Design the cover that closes one end and half the underside of a drive unit's wheel box. The same part, turned round, closes the other half: 800 a year.

Datum: the axle line at the box's middle; x runs toward the end.
- Two side plates, 15 mm thick, inner faces 187 mm apart.
- Their bottom edge is 55 mm below the datum, flat to x 55, then rises at 15 degrees to the end at x 112. A notch 2.5 mm deep runs along the bottom to x 47, another down the end from 13 mm below the datum to 25 mm above.
- M4 threads point down from the bottom notch at x 14 and 35, at the plates' mid-thickness.
- The lid's underside is 53 mm above the datum.

Nothing may hang below or beyond the side plates except screw heads. The motors inside need air. The cover must come off downward for service. It carries no load but the odd knock.

One sheet can follow the whole profile: floor, slope and end wall. That takes two bends, of 15 and 75 degrees, both the same way, so it is laser cut from 2 mm DC01 and folded on the brake. At this volume a press tool has nothing to add.

The body is 186.4 mm wide, with 0.3 mm of room at each side plate. Tabs on the floor and on the end wall run out to the plates' full width and lie in the notches. At 2 mm thick in notches 2.5 mm deep, they stay inside the outline. The end tabs locate the wall without screws; four M4 screws through the floor tabs hold the cover, all reached from below. Drawn 3 mm outward, the cover then drops clear.

A window 50 mm wide, open at the top, reaches 47 mm down the end wall and lets air to the motors. Tumbling breaks the edges before painting.

The model, in build123d:

```python
"""Cover. End wall and half the floor, bent from one sheet."""

from math import radians, tan
from build123d import *

CLEAR = {3: 3.4, 4: 4.5, 5: 5.5, 6: 6.6}
SIDE_Y = 108.5
SIDE_T = 15
SIDE_L = 224
SIDE_TOP, SIDE_BOTTOM, SIDE_FLAT_L, SIDE_SLOPE = 53, -55, 110, 15  # from the axle
NOTCH_DEPTH = 2.5
END_NOTCH = (-13, 25)
INNER_Y = SIDE_Y - SIDE_T
EDGE_Y = SIDE_Y - SIDE_T / 2
COVER_T, COVER_BEND_R, COVER_GAP = 2, 3, 0.3
COVER_TAB_X, COVER_SCREW_X = (6, 43), (14, 35)
WINDOW_W, WINDOW_H, WINDOW_R = 50, 48, 8
COVER_SCREWS = [(x, y) for y in (-EDGE_Y, EDGE_Y) for x in COVER_SCREW_X]
DOWN = (Align.CENTER, Align.CENTER, Align.MAX)


def drilled(d, depth):
    """A blind hole, down from each current location."""
    Cylinder(d / 2, depth, align=DOWN, mode=Mode.SUBTRACT)


def above(places, z):
    return Locations(*[Location((x, y, z)) for x, y in places])


COVER_X = SIDE_L / 2 - NOTCH_DEPTH  # inner faces, from the axle
COVER_FLOOR = SIDE_BOTTOM + NOTCH_DEPTH
COVER_LINE = [(COVER_GAP, COVER_FLOOR), (SIDE_FLAT_L / 2, COVER_FLOOR),
              (COVER_X, COVER_FLOOR + (COVER_X - SIDE_FLAT_L / 2) * tan(radians(SIDE_SLOPE))), (COVER_X, SIDE_TOP - 2 * COVER_GAP)]

with BuildPart() as cover:
    with BuildSketch(Plane.XZ):
        with BuildLine():
            FilletPolyline(*COVER_LINE, radius=COVER_BEND_R)
            offset(amount=COVER_T, side=Side.RIGHT)
        make_face()
    extrude(amount=INNER_Y - COVER_GAP, both=True)
    with Locations((COVER_X + COVER_T / 2, 0, sum(END_NOTCH) / 2)):
        Box(COVER_T, 2 * SIDE_Y, END_NOTCH[1] - END_NOTCH[0] - 4 * COVER_GAP)
    with Locations((sum(COVER_TAB_X) / 2, 0, COVER_FLOOR)):
        Box(COVER_TAB_X[1] - COVER_TAB_X[0], 2 * SIDE_Y, COVER_T, align=DOWN)
    with BuildSketch(Plane.YZ.offset(COVER_X)):
        with Locations((0, SIDE_TOP)):
            RectangleRounded(WINDOW_W, 2 * WINDOW_H, WINDOW_R)
    extrude(amount=COVER_T, mode=Mode.SUBTRACT)
    with above(COVER_SCREWS, COVER_FLOOR):
        drilled(CLEAR[4], COVER_T)

result = cover.part
```
